- Carries the undriven end of a pool robot's brush shaft in the side frame.
- Lengths from the frame's outer face, outward positive.
- Frame: glass-filled PP, with a 14.3 mm bore from 0 to -13 that narrows inward by 0.6° a side.
- Shaft: 7 mm, 6.2 mm over a flat. A retaining clip sits on it at 14.5.
- From 2 outward, a wheel's inner teeth pass 12.8 mm from the shaft's axis.
- Load: under 10 N, at 93 rpm, both ways, wet with pool water and fine sand.
- It must also stop the shaft from sliding inward.
- Yearly need: 20,000.

Steel turning in filled PP would wear the frame, so a plastic journal turns with the shaft instead. A D-shaped bore keys it to the flat. Acetal runs well in water without grease, and the load is tiny: 10 N on 14 x 12 mm is 0.06 MPa.

The journal is 14 mm across and 12 mm long, and tapers by the same 0.6 degrees as the frame's bore. The 0.3 mm of play is therefore even along it, and both pieces get their draft.

A flange 20 mm across and 2.5 mm thick runs 0.3 mm off the frame and keeps the shaft from moving inward; it clears the wheel's teeth by 2.8 mm. Beyond it a slimmer hub fills the distance to the clip. The piece is injection moulded and parted under the flange, with two pins that meet half way along the bore.

CAD program (CadQuery, mm):

```python
"""Brush bush. Journal for the brush's left end, which isn't driven.

z points outward from the flange's inner face, which lies 0.3 mm outside the frame's outer face.
"""

from math import radians, sqrt, tan
import cadquery as cq

DRAFT = 0.6  # degrees, the least on moulded faces
SKIN = 2.5  # thickness of the flange, and roughly of the hub's wall beyond it
GEAR_W = 14
JOURNAL_D, JOURNAL_L, BRUSH_BUSH_D = 14, 12, 20  # the journal in the side frame, and the flange's diameter
END_D = 7
SHAFT_FLAT = 6.2


def slope(height, angle=DRAFT):
    return height * tan(radians(angle))


def d_bore(length, d=END_D, flat=SHAFT_FLAT, play=0.05):
    """Bore for a shaft whose flat looks along +x; it opens by its draft from z = 0 on, either way."""
    bore = cq.Workplane("XY")
    for z in (0, length):
        r = (d + play) / 2 + slope(abs(z))
        x = flat + play / 2 - d / 2 + slope(abs(z))
        y = sqrt(r**2 - x**2)
        bore = bore.workplane(offset=z).moveTo(x, y).threePointArc((-r, 0), (x, -y)).close()
    return bore.loft()


def lead_in(z, d, size=0.5):
    """Chamfer at the mouth of a bore on the z axis."""
    return cq.Workplane(obj=cq.Solid.makeCone(d / 2 + size, d / 2 - size, 2 * size, cq.Vector(0, 0, z)))


hub_r = END_D / 2 + SKIN + 0.25

bush = (
    cq.Workplane("XZ")
    .polyline([
        (0, -JOURNAL_L),
        (JOURNAL_D / 2 - 0.6, -JOURNAL_L),
        (JOURNAL_D / 2 - slope(JOURNAL_L), 0.5 - JOURNAL_L),
        (JOURNAL_D / 2, 0),
        (BRUSH_BUSH_D / 2, 0),
        (BRUSH_BUSH_D / 2 - slope(SKIN), SKIN),
        (hub_r, SKIN),
        (hub_r - slope(GEAR_W - SKIN), GEAR_W),
        (0, GEAR_W),
    ])
    .close()
    .revolve(360, (0, 0), (0, 1))
    .cut(d_bore(GEAR_W))
    .cut(d_bore(-JOURNAL_L))
    .cut(lead_in(-JOURNAL_L, END_D))
)

result = bush
```
